The front of a 4.5 t tracked robot can carry a dozer blade. Each blade arm hinges on an upright lug, and this part braces the top of that lug against sideways loads. Heights count from the ground, widths from the machine's middle.

- Behind: a flat vertical bracket face.
- Inboard: the side of a second lug, 50 mm from the middle.
- Below: the blade lug, 20 mm thick, from 108 to 128 mm out. Its top edge is level, 548 mm up, and runs 45 mm forward from the bracket.
- The lug's eye lies 105 mm forward and 443 mm up. It takes 11 kN sideways when the machine turns against the blade. A lower brace holds the lug at 315 mm.
- All neighbours are weldable structural steel. Mud and rain.
- Two per machine, 120 a year.

The eye lies 128 mm above the lower brace in a span of 233 mm, so the upper brace takes 55% of the side load, about 6 kN.

A flat plate lying on the lug and welded to the bracket carries this in its own plane, where it is stiffest. It is 135 mm wide, from the inner lug at 50 mm to 185 mm out. That leaves 58 mm inboard and 57 mm outboard of the blade lug for the welding torch.

The load acts 105 mm ahead of the bracket, so the root sees 6,000 × 105 = 0.63 kNm. With 10 mm thickness the section modulus is 10 × 135² / 6 = 30,400 mm³, and the stress 21 MPa.

Its depth of 45 mm follows the lug's top edge. It is laser-cut from S355 and painted with the frame.

CAD program (OpenSCAD, mm):

```openscad
// Bracket shelf.
//
// X runs forward from the bracket's face, Y across from the plate's own middle, 117.5 mm out
// from the machine's, and Z up from the blade lug's top edge, 548 mm above the ground.

$fn = 96;

SHELF_T = 10;
SHELF_DEEP = 45;
SHELF_HALF = 185;
RAM_LUG_X = 35;
RAM_LUG_T = 15;

SHELF_IN = RAM_LUG_X + RAM_LUG_T;
long = SHELF_DEEP;
half = (SHELF_HALF - SHELF_IN) / 2;
thick = SHELF_T;

translate([0, -half, 0])
    cube([long, 2 * half, thick]);
```
